A hand-powered tube bender turns its die through a toothed wheel and a ratchet. This part is the ratchet's pawl: it drops into the tooth gaps and pushes the wheel round.

- The wheel is 12 mm thick. Its tooth gaps have round roots 18.4 mm across.
- Two 12 mm rocker bars, 22.6 mm apart, push the part through slots 18.6 mm wide. It slides 23 mm along them. The wheel runs between the bars, 5 mm above the lower one.
- A 4 mm plate with a 6.6 mm hole is fixed across each end, outside the bars. The plates need about 2 mm of free height, because the bars are rolled plate.
- The return spring pulls on a post that stands on the upper end.
- The largest tube needs 3,900 N m at the wheel. The teeth are pushed at 448 mm radius, so the load is 8.7 kN.
- Dry workshop, daily use, slots greased by hand. 500 a year.

The pin slides under load in two slots and strikes a tooth at every pull, so it needs a hard skin on a strong core. It is turned from 42CrMo4 bar, hardened on its skin and ground.

At 18 mm it seats in the 18.4 mm roots and has 0.6 mm of play in the slots. Taken as a beam between the middles of the two bars, it bends with 8.7 kN x 34.6 mm / 4 = 75 N m. On a section modulus of 573 mm³ that is about 130 N/mm². Against the wheel it bears with 8,700 / (12 x 18) = 40 N/mm².

The length is 48.8 mm: 46.6 mm over the bars and 2.2 mm of free height, so thick plate cannot clamp the pawl.

Each end is tapped M6, 13 mm deep. The tap holes stop short of the middle 17 mm, so the wheel bears on solid steel. Both ends have 0.5 mm chamfers.

CAD program (OpenSCAD, mm):

```openscad
// Drive pin.

$fn = 96;

BAR = 25;
PLATE = 12;
EDGE = 0.5;
M6 = 6;
CORE = 5;  // core hole of the M6 thread
WHEEL_RING = 5;
THIN_RING = 3;
WHEEL_PLAY = 0.6;
Z_LOWER_BAR = 803;
Z_LOWER_ROCKER = Z_LOWER_BAR + BAR + THIN_RING;
Z_WHEEL = Z_LOWER_ROCKER + PLATE + WHEEL_RING;
Z_TABLE = Z_WHEEL + PLATE;
Z_UPPER_ROCKER = Z_TABLE + WHEEL_RING + WHEEL_PLAY;
PIN_D = 18;
ROCKER_GAP = Z_UPPER_ROCKER - Z_LOWER_ROCKER - PLATE;
PAWL_PLAY = 2.2;  // takes up the tolerance of two rolled plates
PAWL_H = ROCKER_GAP + 2 * PLATE + PAWL_PLAY;
DRIVE_THREAD = 13;
eps = 0.01;

// How much deeper than its thread a blind hole is drilled.
function run_out(d, core) = 2 * (d - core);

// A threaded hole that goes down from z = 0.
module blind_thread(d, core, depth) {
    r = core / 2;
    bottom = -depth - run_out(d, core);
    rotate_extrude()
        polygon([
            [0, bottom - 0.36 * r],
            [r, bottom],
            [r, -depth],
            [d / 2, -depth],
            [d / 2, eps],
            [0, eps]
        ]);
}

module tap_both_ends(length, d, core, depth) {
    mirror([0, 0, 1])
        blind_thread(d, core, depth);
    translate([0, 0, length])
        blind_thread(d, core, depth);
}

// A round bar with both ends chamfered.
module sleeve(d, length) {
    r = d / 2;
    rotate_extrude()
        polygon([
            [0, 0],
            [r - EDGE, 0],
            [r, EDGE],
            [r, length - EDGE],
            [r - EDGE, length],
            [0, length]
        ]);
}

difference() {
    sleeve(PIN_D, PAWL_H);
    tap_both_ends(PAWL_H, M6, CORE, DRIVE_THREAD);
}
```
